- This part is the turntable of a robot's driving camera. It joins a pan servo below to two upright arms that hold the camera.
- Datum: the pan axis, and the servo's output flange as height 0.
- Output flange: 32 across, with a spigot 15 x 4 high and four M3 threads on a 25 circle, at 45° to straight ahead. Leads come up through its 10 mm bore.
- Arms: inner faces 56 apart, legs 36 wide, each with two M3 clearance holes 10 ahead of and behind the axis, at height 4.
- The arms' spacing sets the end play of the camera's bearings.
- A 4 mm stop pin, 21 behind the axis, reaches down into a slotted fixed base, 68 across, whose top lies 1 below the flange.
- Load: 200 N from ahead on the camera, at height 100.
- Rain and dust; 40 a year.

A flat plate does the whole job, so it is laser cut from 8 mm 6061 as a 68 mm disc with two sides cut away. It matches the base below. The two flats are then milled to 56, because they set the bearings' end play and keep the arms square. Each flat is 38.6 long and backs the full 36 of a leg.

The knock gives each arm 100 N × 96 mm = 9.6 N m at its screws. Spaced 20 apart, they take 480 N each, which M3 carries. The 8 mm thickness leaves 2.5 of metal above and below each M3 thread, which runs 7.5 deep into the flat.

The middle hole is 15.3 and centres on the spigot. Four drilled 3.4 holes take the output's screws, and a 4 mm hole at radius 21 grips the stop pin.

CAD program (OpenSCAD, mm):

```openscad
// Fork plate.

$fn = 96;

PAN_BASE_D = 68;
OUTPUT_SPIGOT_D = 15;
OUTPUT_PCD = 25;
FORK_PLATE_T = 8;
FORK_IN = 28;
FORK_SCREW_Y = [-10, 10];
PAN_PIN_R = 21;
STOP_PIN_D = 4;
PITCH = 0.5;  // M3
CLEAR = 3.4;  // M3
SIDES = [1, -1];
FORK_HOLE = OUTPUT_SPIGOT_D + 0.3;
FORK_TAP = [3, 7.5];  // diameter, depth
eps = 0.01;

// A hole that goes in against the z axis.
module drill(d, depth) {
    translate([0, 0, -depth])
        cylinder(d = d, h = depth + eps);
}

// Blind tapped hole, drilled three pitches deeper.
module tap(d, depth) {
    drill(d - PITCH, depth + 3 * PITCH);
    drill(d, depth);
}

module fork_outline() {
    intersection() {
        circle(d = PAN_BASE_D);
        square([2 * FORK_IN, 2 * PAN_BASE_D], center = true);
    }
}

// A turntable with a flat for each cheek.
module fork_plate() {
    difference() {
        linear_extrude(FORK_PLATE_T) fork_outline();

        translate([0, 0, FORK_PLATE_T]) {
            drill(FORK_HOLE, FORK_PLATE_T + eps);
            for (k = [0:3])
                rotate([0, 0, 45 + 90 * k])
                    translate([OUTPUT_PCD / 2, 0, 0])
                        drill(CLEAR, FORK_PLATE_T + eps);
            translate([0, PAN_PIN_R, 0])
                drill(STOP_PIN_D, FORK_PLATE_T + eps);
        }

        for (s = SIDES, y = FORK_SCREW_Y)
            translate([s * FORK_IN, y, FORK_PLATE_T / 2])
                rotate([0, 90 * s, 0])
                    tap(FORK_TAP[0], FORK_TAP[1]);
    }
}

fork_plate();
```
